In a robot's balancer, a long spring pushes on a piston, and a rod passes that force to a bearing eye outside the tube. This is the rod. Measure from the eye's flat face, which is structural steel and is joined to the rod for good. The piston is 24 mm long with a 16.2 mm bore, and its nearer face sits at 485 mm. When the arm stands upright, 24 mm are free beyond the piston.

On its way the rod slides through a plastic bush of 20 mm bore, with a stroke of 227 mm in every full swing, partly exposed to cardboard dust. The force is always a pull, from 0.5 to 1.2 kN. One rod per robot makes 200 a year.

A pull never buckles a rod, and 1.2 kN is little, so the bush sets the diameter. What counts is a surface that survives dust, and an end that can be welded to the eye. S355 welds without cracking; hard chrome gives it the surface. The ground bar is 19.95 mm, and 15 µm of chrome bring it to 19.98 mm, a running fit in the bush. Plating follows welding, with the ends masked.

At the other end I turn the bar down to 16 mm and cut an M16 thread. The step at 485 mm locates the piston, and a lock nut holds it. The thread sees about 8 MPa. The reduced end is 46 mm long, 24 for the piston and 22 for the nut, so it stops 2 mm short of the free room. The whole rod measures 531 mm.

The model, in build123d:

```python
"""Spring rod. The eye's flat face lies at z = 600, and the rod runs down from it to its threaded tip at z = 69."""

import functools
import math
from build123d import *

SHOULDER_Y, SHOULDER_Z = -120, 1660
ARM = 850
ARM_LEAN = -15
BALANCER_UP = 218
EYE_NECK = 42
BALANCER_ROD = 20
PISTON_Z = 91
PISTON_L = 24


def polar(r, angle, x=0.0, y=0.0):
    return (x + r * math.cos(math.radians(angle)), y + r * math.sin(math.radians(angle)))


def turn(profile):
    """Revolves a profile [(diameter, z), ...] about z, in the part at hand."""
    revolve(Face(Wire.make_polygon([(d / 2, 0, z) for d, z in profile])), axis=Axis.Z)


def revolved(profile):
    with BuildPart() as p:
        turn(profile)
    return p.part


ELBOW = polar(ARM, 90 + ARM_LEAN, SHOULDER_Y, SHOULDER_Z)
BALANCER_FOOT = (SHOULDER_Y, SHOULDER_Z + BALANCER_UP)
BALANCER_L = math.dist(ELBOW, BALANCER_FOOT)
ROD_TIP, ROD_ROOT = PISTON_Z - 22, round(BALANCER_L - EYE_NECK)
SPRING_ROD = [(0, ROD_TIP), (13, ROD_TIP), (16, ROD_TIP + 1.5), (16, PISTON_Z + PISTON_L), (BALANCER_ROD - 1, PISTON_Z + PISTON_L), (BALANCER_ROD - 0.05, PISTON_Z + PISTON_L + 2), (BALANCER_ROD - 0.05, ROD_ROOT), (0, ROD_ROOT)]


@functools.cache
def make_spring_rod():
    return revolved(SPRING_ROD)


result = make_spring_rod()
```
